This part joins the shaft, the magnet ring and the turntable of a webcam's direct pan drive. Heights are from the upper bearing's top face.

- Shaft: seat Ø8.02, pressed in; the underside of its head lies at 3.9. The hub rests on the bearing's inner ring, Ø8 to Ø8.9, and clears the outer ring.
- Magnet ring: Ø29 outside, Ø27.6 inside, bonded, its end at 0.8. Its magnets begin at -0.7. It turns round a stator with a 0.25 mm air gap; the stator's core is Ø25 up to -1.1, and its windings are Ø23.5 up to -0.1.
- Turntable: seat at 2.1, pilot bore Ø20.54, with a slot 7.24 wide at 90°. Three 1.7 mm screws with Ø3 heads come from below on a 16.4 radius at 25°, 155° and 270°.
- The finished motor must pass a Ø38 hole.
- Load: 50 N down, 9 mm off the axis; motor torque 11 mN m.
- 200,000 a year.

Two things must run true to each other here: the shaft's bore and the magnet ring's seat, because the air gap is only 0.25 mm. The disc is die-cast in aluminium A380 for the volume. Bore, spigot and seat are then cut in one chucking, and the screw holes are drilled in a jig.

The bore is Ø7.98 and 3.9 mm long, so the shaft presses in with 0.04 mm of interference. Only a narrow foot touches the bearing's inner ring; beyond it the face steps back 0.3 mm from the outer ring. A hand's load therefore goes straight into the bearing.

The spigot, Ø27.57 and 1.3 mm deep, centres the magnet ring and leaves a film for adhesive. The flange is 1.3 mm thick and Ø37, which passes the Ø38 hole with 0.5 mm a side and leaves room for the screw heads outside the ring. On top, a 0.8 mm pilot centres the turntable and a 7 mm key clocks it.

CAD program (CadQuery, mm):

```python
"""Pan hub. Joins shaft, magnet ring and turntable. With stock: as cast. The upper bearing's top face lies at z = 24.8."""

import math
import cadquery as cq


def around(radius, *angles):
    """Points on a circle, by their angle from the first axis."""
    return [(radius * math.cos(math.radians(a)), radius * math.sin(math.radians(a))) for a in angles]


PAN_TUBE_Z = 24
PAN_ROTOR_D = 29
PAN_SPIGOT_H = 1.3
PAN_HUB_Z, PAN_HUB_T, PAN_HUB_R, PAN_PILOT_R, PAN_KEY_W = 25.6, 1.3, 18.5, 10.15, 7
PAN_SHAFT_Z = 8.9
PAN_SHAFT_L = 19.8
BOND_PLAY = 0.03
REAMED_UNDER = 0.02
PAN_BEARING = (8, 12, 3.5)
PAN_FLANGE = 0.8
TURNTABLE_SCREWS = around(16.4, 25, 155, 270)
YOKE_IRON = 0.7  # wall of the steel ring round the magnets


def profile(*points):
    """Half a section (radius, height) for a revolve about Z."""
    return cq.Workplane("XZ").polyline(points).close()


stock = 0

top, low, bore = PAN_HUB_Z + PAN_HUB_T, PAN_TUBE_Z + PAN_FLANGE, (PAN_BEARING[0] - REAMED_UNDER) / 2
spigot, tip, boss = PAN_ROTOR_D / 2 - YOKE_IRON - BOND_PLAY / 2, PAN_HUB_Z - PAN_SPIGOT_H, PAN_SHAFT_Z + PAN_SHAFT_L
if stock:
    seat = [(spigot + stock, tip), (spigot + stock + 0.05, PAN_HUB_Z - stock), (spigot + 1, PAN_HUB_Z - stock), (spigot + 1 + stock, PAN_HUB_Z)]
else:
    seat = [(spigot - 0.3, tip), (spigot, tip + 0.3), (spigot, PAN_HUB_Z)]

hub = profile(
    (bore - stock - 0.15 * bool(stock), low), (bore + 0.6, low), (bore + 0.8, low + 0.3), (bore + 2, low + 0.3), (bore + 2.4, PAN_HUB_Z),
    (spigot - 1.3, PAN_HUB_Z), (spigot - 1.15, tip), *seat, (PAN_HUB_R, PAN_HUB_Z), (PAN_HUB_R - 0.05, top), (PAN_PILOT_R, top),
    (PAN_PILOT_R, top + 0.5), (PAN_PILOT_R - 0.3, top + 0.8), (PAN_PILOT_R - 1.1, top + 0.8), (PAN_PILOT_R - 1.2, top),
    (bore + 3.6, top), (bore + 1.8, boss), (bore + 0.3, boss), (bore - stock, boss - 0.3 - stock),
).revolve(360, (0, 0, 0), (0, 1, 0))

key = cq.Workplane("XY", origin=(0, PAN_PILOT_R + 0.05, top)).box(PAN_KEY_W, 2.3, 0.7, centered=(True, True, False))
hub = hub.union(key)

if not stock:
    screws = cq.Workplane("XY", origin=(0, 0, PAN_HUB_Z)).pushPoints(TURNTABLE_SCREWS).circle(1).extrude(PAN_HUB_T)
    hub = hub.cut(screws)

result = hub
```
